We need 100,000 belly shells a year for a toy quadcopter that falls 1 m onto hard floors at up to 140 g. With x to the right, y forward from the centre and heights from the floor, the shell holds a 25 × 42 × 8 mm battery slid in from behind under a roof at 29.2 mm, a flight board at 33.5 mm with holes at x ±17, y ±14.5, and a camera board whose top lies at 12.3 mm with holes at (−6.3, −8.8) and (6.3, 15). Along each diagonal the upper shell meets it at a 33.5 mm seam, with 3.6 mm bosses that end at 40.5 mm (31 mm out) and at 33 mm (64.5 mm out); a foot's eye of 5.9 mm bore drops round the outer joint and pulls on it, a 3 mm lamp shines down 47.4 mm out, and motor leads run inward beside the bosses. Tapping screws of 1.7 × 5 mm hold the upper shell and both boards. The camera board has a 2.4 mm locating hole at (0, −9.4), and its lead, with a plug up to 6.8 × 3.2 mm across, comes up just ahead of the battery. The battery door's M2 screw runs up into a brass insert at (0, −21), 3 mm long, with its mouth at 13.4 mm. Each lamp's cover has 1.6 mm pegs 9 mm inward and outward of the lamp, and the power switch's 2 × 1.5 mm lever reaches down at (17, 0) and slides 2 mm along y.

The belly carries battery, boards and landing pulls, so it is moulded in ABS with a 1.2 mm wall.

A trough for the battery hangs below the arms, with its inner floor at 17.2 mm and about 26 mm of width for the 25 mm cell. Its ends lean 3.5°, so they draw from the mould, and two broad ribs stop the cell in front.

At each joint with the upper shell stands a tower, 5.8 mm across at its top. Its rim rises 1.5 mm above the screw's seat and cups the boss, which lines the two shells up at assembly. The outer tower fits the foot's eye with 0.1 mm of play on the diameter, so the pull of a landing passes from foot to belly.

Board and camera screw into drafted bosses at their own heights. Slotted forks along the arms hold the leads clear of bosses and seam.

The model, in CadQuery:

```python
"""Lower shell."""

import math
import cadquery as cq

WALL = 1.0
DRAFT = 1.5
PIN_DRAFT = 0.6  # on bosses, ribs and bores
PLAY = 0.2  # between moulded pieces that slip together
SEAM_Z = 33.5
BELLY_Z = 28
BELLY_WALL = 1.2
FLOOR_Z = BELLY_Z + BELLY_WALL
SCREW_PILOT = 1.35
SCREW_CLEAR = 2.0
SCREW_WELL = 3.6
SCREW_L = 5
BOSS_D, TOWER_D = 3.6, 5.8
SHELL_SCREWS = ((31, 39.5), (64.5, 32))  # place along each arm and height of the seat
TOWER_RIM = 1.5  # a tower stands this far above its seat, and cups the boss that meets it
EYE_D = 8.6
FLANK = (
    (20.5, 20.5),
    (25.0, 16.9),
    (31.0, 14.3),
    (39.0, 12.1),
    (48.0, 10.4),
    (58.0, 8.8),
    (69.0, 7.6),
)
BILGE_W, BILGE_H, BILGE_R = 3.2, 1.2, 2.0  # the rounded lower edge of the shell
LOWER_END = 68
LANE_Y, LANE_Z, FORK_W, FORK_SLOT, FORK_TOP = 4.3, 34.3, 3.6, 1, 37.3  # forks on the belly hold the leads clear of bosses and seam
FORK_ROWS = (FLANK[3], FLANK[5])
LIGHT_R = 47.4
LIGHT_PEG_X = 9
LIGHT_PEG_D = 1.6
LED_D = 3
LED_Z = 30.4
BAY_W, BAY_Z, BAY_CORNER, BAY_FRONT, BAY_REAR, BAY_LEAN = 28.8, 16, 3.6, 26.8, -25.2, 3.5
CELL_L = 42
CELL_T = 8
CELL_Y = 2.7
CELL_Z = BAY_Z + BELLY_WALL
CELL_FRONT = CELL_Y + CELL_L / 2
CELL_STOP_X = 8
DOOR_BLOCK_Z = 12.2
DOOR_SCREW_Y = -21
DOOR_WALL = 1.2
INSERT_D, INSERT_L, INSERT_BOSS_D = 3, 3, 6.6  # INSERT_D is the hole for the brass M2 insert, whose knurl stands out to 3.4
INSERT_Z = DOOR_BLOCK_Z + DOOR_WALL
BOARD_T = 0.8
BOARD_Z = 33.5
BOARD_SCREWS = [(sx * 17, sy * 14.5) for sx, sy in ((-1, 1), (1, 1), (1, -1), (-1, -1))]
SWITCH_AT = (17, 0)
SWITCH_LEVER = (2, 1.5, 4)
SWITCH_TRAVEL = 2
CAMERA_PLUG = (6.8, 3.2, 4.2, 1.5, 1.25)  # Molex PicoBlade, 4 ways
CAMERA_BOARD_T = 0.8
CAMERA_BOARD_Z = 11.5
CAMERA_SCREWS, CAMERA_SEAT_Z = ((-6.3, -8.8), (6.3, 15)), CAMERA_BOARD_Z - 0.8
PILOT_PIN, PILOT_PIN_D = (0, -9.4), 2.4  # on the belly, it locates the camera board
CAMERA_SLOT_Y = 22.8


def slope(degrees):
    return math.tan(math.radians(degrees))


def post(at, d, tip, root, draft=PIN_DRAFT):
    """A round boss or core pin along Z, d across at its tip and wider toward its root."""
    length = abs(root - tip)
    return cq.Solid.makeCone(d / 2, d / 2 + length * slope(draft), length, cq.Vector(*at, tip), cq.Vector(0, 0, root - tip))


def pilot(at, d, mouth, bottom):
    """A cored hole for a tapping screw, d across at its mouth and narrower toward its bottom."""
    return post(at, d - 2 * abs(bottom - mouth) * slope(PIN_DRAFT), bottom, mouth + math.copysign(0.5, mouth - bottom))


def rib(at, length, width, tip, root, draft=PIN_DRAFT):
    """A rib or a rectangular core along Z, length (X) by width (Y) at its tip and larger toward its root."""
    grow = 2 * abs(root - tip) * slope(draft)
    return (
        cq.Workplane("XY", origin=(*at, tip))
        .rect(length, width)
        .workplane(offset=root - tip)
        .rect(length + grow, width + grow)
        .loft(ruled=True)
        .val()
    )


def inset(points, by):
    """An open line of points moved to its left, with mitred corners."""
    points = [cq.Vector(*p) for p in points]
    normals = [cq.Vector(a.y - b.y, b.x - a.x).normalized() for a, b in zip(points, points[1:])]
    pairs = zip([normals[0], *normals], [*normals, normals[-1]])
    return [p + (m + n) * (by / (1 + m.dot(n))) for p, (m, n) in zip(points, pairs)]


def on_arms(*shapes, start=0):
    return [shape.rotate(cq.Vector(0, 0, 0), cq.Vector(0, 0, 1), start + 90 * k) for k in range(4) for shape in shapes]


def group(shapes):
    return cq.Workplane("XY").add(list(shapes))


def flank(wall):
    """What is cut away between the arms along +X and +Y."""
    knee = BELLY_Z + BILGE_H
    top, corner, hem = inset([(-2 * slope(DRAFT), SEAM_Z + 2), ((SEAM_Z - knee) * slope(DRAFT), knee), (1.5 * BILGE_W, BELLY_Z - BILGE_H / 2)], wall)
    come, go = (corner - top).normalized(), (hem - corner).normalized()
    cut = (BILGE_R - wall) * math.tan(come.getAngle(go) / 2)
    bend, end = corner - come * cut, corner + go * cut

    rows = [(y, x) for x, y in FLANK[:0:-1]] + list(FLANK)
    run = [0.0]
    for a, b in zip(rows, rows[1:]):
        run.append(run[-1] + math.dist(a, b))
    seam = cq.Edge.makeSpline([cq.Vector(*r) for r in rows], parameters=run)
    sections = []
    for step in range(25):
        point = seam.positionAt(run[-1] * step / 24, mode="parameter")
        way = seam.tangentAt(step / 24)
        plane = cq.Plane(origin=point, xDir=way.cross(cq.Vector(0, 0, 1)), normal=way * -1)
        sections.append(
            cq.Workplane(plane)
            .moveTo(top.x, top.y)
            .lineTo(bend.x, bend.y)
            .tangentArcPoint((end.x, end.y), relative=False)
            .lineTo(hem.x, hem.y)
            .lineTo(hem.x, 20)
            .lineTo(-9, 20)
            .lineTo(-9, top.y)
            .close()
            .val()
        )
    return cq.Solid.makeLoft(sections)


def star(end, z0, z1, lean=0.0):
    """The four-armed blank from which the flanks are cut; its ends draw in by lean at z0."""
    def plan(reach, z):
        turns = ((1, 0), (0, 1), (-1, 0), (0, -1))
        corners = ((reach, -12), (reach, 12), (23, 23))
        return cq.Wire.makePolygon([cq.Vector(c * x - s * y, s * x + c * y, z) for c, s in turns for x, y in corners], close=True)
    return cq.Solid.makeLoft([plan(end - lean, z0), plan(end, z1)], True)


def tower(x, seat_z):
    """A sunk screw seat: the tower, the bores from above and the well from below."""
    at, top = (x, 0), seat_z + TOWER_RIM
    bores = [post(at, BOSS_D + 0.3, seat_z + WALL, top + 1), post(at, SCREW_CLEAR, seat_z - 0.5, top)]
    return post(at, TOWER_D, top, BELLY_Z - 1), bores, post(at, SCREW_WELL, seat_z, 20)


def lower_body(wall):
    """The shallow X, with its arms along the diagonals; with a wall, the room inside it."""
    blank = star(LOWER_END - wall, BELLY_Z + wall, SEAM_Z + wall, lean=0.15)
    return cq.Workplane(obj=blank).cut(group(on_arms(flank(wall)))).rotate((0, 0, 0), (0, 0, 1), 45)


def bay_y(y, z):
    """The ends of the battery bay lean in toward its floor."""
    return y - (BELLY_Z - z) * math.copysign(slope(BAY_LEAN), y)


def bay(wall):
    """The trough for the cell; with a wall, the room inside it, open to the rear."""
    low, high, half = BAY_Z + wall, FLOOR_Z + 0.6 + wall, BAY_W / 2 - wall
    narrow = half - (high - low) * slope(1)
    trough = (
        cq.Workplane("XZ", origin=(0, 30, 0))
        .polyline([(-half, high), (-narrow, low), (narrow, low), (half, high)])
        .close()
        .extrude(60)
        .edges("|Y and <Z")
        .fillet(BAY_CORNER - wall)
    )
    ends = (
        cq.Workplane("YZ", origin=(-20, 0, 0))
        .polyline([(bay_y(BAY_REAR, 10), 10), (bay_y(BAY_FRONT - wall, 10), 10), (bay_y(BAY_FRONT - wall, 35), 35), (bay_y(BAY_REAR, 35), 35)])
        .close()
        .extrude(40)
    )
    return trough.intersect(ends)


def lead_forks(root):
    """The forks along one arm, from their tips down to root, and their slots."""
    places = [(r, side * LANE_Y) for r, _ in FORK_ROWS for side in (-1, 1)]
    return [rib(at, BELLY_WALL, FORK_W, FORK_TOP, root) for at in places], [rib(at, 2, FORK_SLOT, LANE_Z, FORK_TOP + 1, 2) for at in places]


def lower_shell_forms():
    """The skin, the room inside, the bosses and ribs, the holes cored from inside, and the openings cut from outside."""
    floor, door = BAY_Z + BELLY_WALL, (0, DOOR_SCREW_Y)
    feet = [post(at, BOSS_D, CAMERA_BOARD_Z + CAMERA_BOARD_T, BAY_Z + 0.5) for at in CAMERA_SCREWS] + [post(door, INSERT_BOSS_D, INSERT_Z, BAY_Z + 0.5)]
    feet.append(post(PILOT_PIN, PILOT_PIN_D - 0.2, CAMERA_BOARD_Z, BAY_Z + 0.5))
    skin = lower_body(0).union(bay(0)).union(group(feet))
    room = lower_body(BELLY_WALL).union(bay(BELLY_WALL))
    towers = [tower(*screw) for screw in SHELL_SCREWS]
    inside = on_arms(*[t[0] for t in towers], post((LIGHT_R, 0), LED_D + PLAY + 2 * WALL, LED_Z, BELLY_Z), start=45)
    inside += on_arms(*[rib((r, side * (half - 1)), WALL, 5, SEAM_Z - 0.6, BELLY_Z) for r, half in FORK_ROWS for side in (-1, 1)], start=45)
    forks, slots = lead_forks(BELLY_Z)
    inside += on_arms(*forks, start=45)
    inside += [post(at, BOSS_D + 0.2, BOARD_Z, BELLY_Z) for at in BOARD_SCREWS]
    inside += [rib((side * CELL_STOP_X, CELL_FRONT + 1.6), 6, 3, CELL_Z + CELL_T - 2, BAY_Z) for side in (-1, 1)]  # broad stops ahead of the cell
    pilots = on_arms(*[bore for t in towers for bore in t[1]], post((LIGHT_R, 0), LED_D + PLAY, BELLY_Z - 0.5, LED_Z + 1), start=45)
    notch = rib((LOWER_END, 0), 4, EYE_D + PLAY, FLOOR_Z, SEAM_Z + 1, 3).cut(towers[-1][0])  # for the foot's eye
    pilots += on_arms(notch, *slots, start=45)
    pilots += [pilot(at, SCREW_PILOT, BOARD_Z, BOARD_Z + BOARD_T - SCREW_L - 0.55) for at in BOARD_SCREWS]
    openings = on_arms(*[t[2] for t in towers], *[post((LIGHT_R + side * LIGHT_PEG_X, 0), LIGHT_PEG_D + PLAY, FLOOR_Z + 0.5, BELLY_Z - 1) for side in (-1, 1)], start=45)
    openings += [pilot(at, SCREW_PILOT, CAMERA_BOARD_Z + CAMERA_BOARD_T, CAMERA_SEAT_Z + SCREW_L + 0.55) for at in CAMERA_SCREWS]
    openings.append(post(door, INSERT_D - 0.08, INSERT_Z + INSERT_L + 0.3, DOOR_BLOCK_Z))  # blind, so that no metal faces the cell
    openings.append(rib(SWITCH_AT, SWITCH_LEVER[1] + 1, SWITCH_LEVER[0] + SWITCH_TRAVEL + 1, FLOOR_Z + 0.5, BELLY_Z - 1, 3))
    openings += [rib((-SWITCH_AT[0] - 2.5, y), 6, 1.2, FLOOR_Z + 0.5, BELLY_Z - 1, 3) for y in (-6, -3, 0, 3, 6)]  # vents
    openings.append(rib((0, CAMERA_SLOT_Y), CAMERA_PLUG[0] + 0.7, 4, floor + 0.5, BAY_Z - 1, 3))  # for the camera's lead
    return skin, room, inside, pilots, openings


skin, room, inside, pilots, openings = lower_shell_forms()
root_r, root_z = SHELL_SCREWS[0]
shell = skin.cut(room.cut(group(inside)))
shell = shell.union(group(on_arms(post((root_r, 0), TOWER_D, root_z + TOWER_RIM, SEAM_Z), *lead_forks(SEAM_Z)[0], start=45)))  # the inner towers and the forks rise into the upper shell
shell = shell.cut(group(pilots + openings))

result = shell
```
